Crews change a drone's battery many times a day. It hangs under this part, held by two straps, and must not slide out in a knock.

- Datum: the craft's axis and the lower ends of four pillars with M3 threads, at (±23.0, ±42.1). The part is fixed against them.
- Battery: 58 mm in x, 105 in y, 38 high, 480 g, centred at y = 6. Foam pads 4 mm thick lie on its top. Foam 2 mm thick and 7 high goes at each end.
- Straps 16 mm wide pass round battery and tray at y = ±28, and must not wander.
- A computer's fan draws air through a 60 x 40 mm opening centred at (8, 0), 8 mm above the datum. Leave it air.
- Worst load: six times the battery's weight, in any direction.
- 100 a year, dry sites.

Straps hold the battery up, but along its length they only grip by friction. So the tray has a lip at each end, 12 mm deep, facing down. Between the lips there is 109 mm: the battery's 105 plus two foam pads.

Six times 480 g is 28 N. On one lip, about 8 mm from the bend, that gives 22 MPa across the 62 mm width. A 1 mm sheet is enough. The alloy is 5052-H32, which takes the 1 mm inside bend radius without cracking. The blank is laser cut, bent twice and anodised.

Notches 18 mm long and 2 deep in both long edges keep the 16 mm straps in place. They narrow the tray to the battery's own 58 mm, so the straps lie straight.

A 40 x 32 mm window faces the fan's opening and lets it draw from the gap over the battery too. The screw heads, 1.65 mm high, fit within the 4 mm that the foam pads provide.

The part in OpenSCAD (millimetres):

```openscad
// Battery tray. Built lips up; on the craft they point down, and stop the battery at both ends.

$fn = 96;
eps = 0.01;

M3_CLEAR = 3.2;
QUADRANTS = [[1, -1], [-1, -1], [-1, 1], [1, 1]];
CLAMP_R = 42;
CLAMP_PITCH = [8, 27];  // of the screws that clamp each of the craft's arms, along and across the arm; the pillars are in line with four of them
BATTERY_SIZE = [58, 105, 38];
BATTERY_Y = 6;
END_PAD = [50, 7, 2];
TRAY_W = 62;
TRAY_T = 1;
TRAY_BEND = 1;
TRAY_LIP = 12;
TRAY_CORNER = 3;
TRAY_WINDOW = [40, 32];
TRAY_FLAT = BATTERY_SIZE[1] + 2 * (END_PAD[2] - TRAY_BEND);
STRAP_YS = [-28, 28];
STRAP_NOTCH = 18;

function polar(r, angle, across = 0) =
    [r * cos(angle) - across * sin(angle), r * sin(angle) + across * cos(angle)];

function mirrored(x, y) = [for (s = QUADRANTS) [s[0] * x, s[1] * y]];

POST = polar(CLAMP_R + CLAMP_PITCH[0] / 2, 45, -CLAMP_PITCH[1] / 2);
LONG_POSTS = mirrored(POST[1], POST[0]);

module rounded_rect(size, r) {
    offset(r = r)
        square([size[0] - 2 * r, size[1] - 2 * r], center = true);
}

// The floor's openings; the notches keep the straps in place.
module tray_openings() {
    rounded_rect(TRAY_WINDOW, TRAY_CORNER);
    for (p = LONG_POSTS)
        translate(p)
            circle(d = M3_CLEAR);
    for (p = mirrored(TRAY_W / 2, STRAP_YS[1]))
        translate(p)
            rounded_rect([TRAY_W - BATTERY_SIZE[0], STRAP_NOTCH], TRAY_T / 2);
}

// Section along the tray, as a closed loop twice the height of the lips.
module bent_sheet() {
    translate([BATTERY_Y, TRAY_LIP])
        difference() {
            rounded_rect([TRAY_FLAT + 2 * (TRAY_BEND + TRAY_T), 2 * TRAY_LIP], TRAY_BEND + TRAY_T);
            rounded_rect([TRAY_FLAT + 2 * TRAY_BEND, 2 * (TRAY_LIP - TRAY_T)], TRAY_BEND);
        }
}

module tray() {
    difference() {
        intersection() {
            rotate([90, 0, 90])
                linear_extrude(TRAY_W + 2, center = true)
                    bent_sheet();
            // Trims the sheet to its width and the lips to their height, with round corners
            translate([0, BATTERY_Y, 0])
                rotate([90, 0, 0])
                    linear_extrude(TRAY_FLAT + 2 * (TRAY_BEND + TRAY_T) + 2, center = true)
                        rounded_rect([TRAY_W, 2 * TRAY_LIP], TRAY_CORNER);
        }
        translate([0, 0, -eps])
            linear_extrude(TRAY_T + 2 * eps)
                tray_openings();
    }
}

tray();
```
